A driverless truck's hydraulic power pack has to hang beside an upright post, because there is nothing behind it to bolt to.

Measured from the middle of the pack's mounting face:

- The pack has two M10 threads, 41 mm to either side, at middle height. Its mounting face is 100 mm wide and 60 mm high.
- It weighs 10.5 kg, with its weight about 50 mm in front of that face. Allow three times its weight for bumps.
- The post is a 50 mm square tube whose centre line is 96 mm to the left. Its front face has two M6 threads, 40 mm above and below the middle.
- The post's front face looks forward and the pack's mounting face backward; the two are parallel.
- Indoors, with oil drips.
- 150 a year.

The pack's face and the post's face can share one flat adapter, with the pack on its front and the post at its back. It needs no bends: a laser-cut plate of S235, powder coated.

The pack's weight sits 50 mm in front and twists the plate between post and pack. At three times its weight that is 309 N × 50 mm = 15 N m. A strip 110 mm high and 6 mm thick then sees 3 × 15 450/(110 × 6²) = 12 MPa.

The plate is 174 mm long. It reaches 20 mm past the post's screws on the left and 58 mm past the pack's middle on the right, so it backs the whole mounting face.

It has two 6.6 mm holes for the post and two 11 mm holes for the pack. The M10 screws go in from behind, beside the post, where their heads are clear of it. Corners are rounded to 8 mm.

CAD program (build123d, mm):

```python
"""Pump plate. Its origin is on its back, 6 mm behind the middle of the pack's mounting face; y points up and z forward, to the pack."""

import math
from build123d import *

SIDES = (1, -1)  # right, left
CLEAR = {3: 3.4, 4: 4.5, 5: 5.5, 6: 6.6, 8: 9, 10: 11}  # clearance holes, ISO 273
POST_X = 266
PUMP, PUMP_PLATE_T, PUMP_BOLTS, PUMP_SCREW_Z = (362, 520), 6, 41, (480, 560)
CUT = Mode.SUBTRACT


def outline(points):
    """A face inside corners (x, y) or rounded corners (x, y, radius)."""
    edges, ends = [], []
    for k, p in enumerate(points):
        here = Vector(p[:2])
        if len(p) < 3 or not p[2]:
            ends.append((here, here))
            continue
        a, b = ((Vector(points[j % len(points)][:2]) - here).normalized() for j in (k - 1, k + 1))
        half = math.acos(a.dot(b)) / 2
        ends.append((here + a * p[2] / math.tan(half), here + b * p[2] / math.tan(half)))
        edges.append(Edge.make_three_point_arc(ends[-1][0], here + (a + b).normalized() * (p[2] / math.sin(half) - p[2]), ends[-1][1]))
    edges += [Edge.make_line(p[1], q[0]) for p, q in zip(ends, ends[1:] + ends[:1]) if (p[1] - q[0]).length > 1e-6]
    return Face(Wire(edges))


def holes(d, points):
    """Round holes in the sketch that is open."""
    with Locations(*points):
        Circle(d / 2, mode=CUT)


post = POST_X - PUMP[0]
with BuildPart() as plate:
    with BuildSketch():
        add(outline([(post - 20, -55, 8), (58, -55, 8), (58, 55, 8), (post - 20, 55, 8)]))
        holes(CLEAR[6], [(post, z - PUMP[1]) for z in PUMP_SCREW_Z])
        holes(CLEAR[10], [(s * PUMP_BOLTS, 0) for s in SIDES])
    extrude(amount=PUMP_PLATE_T)

result = plate.part
```
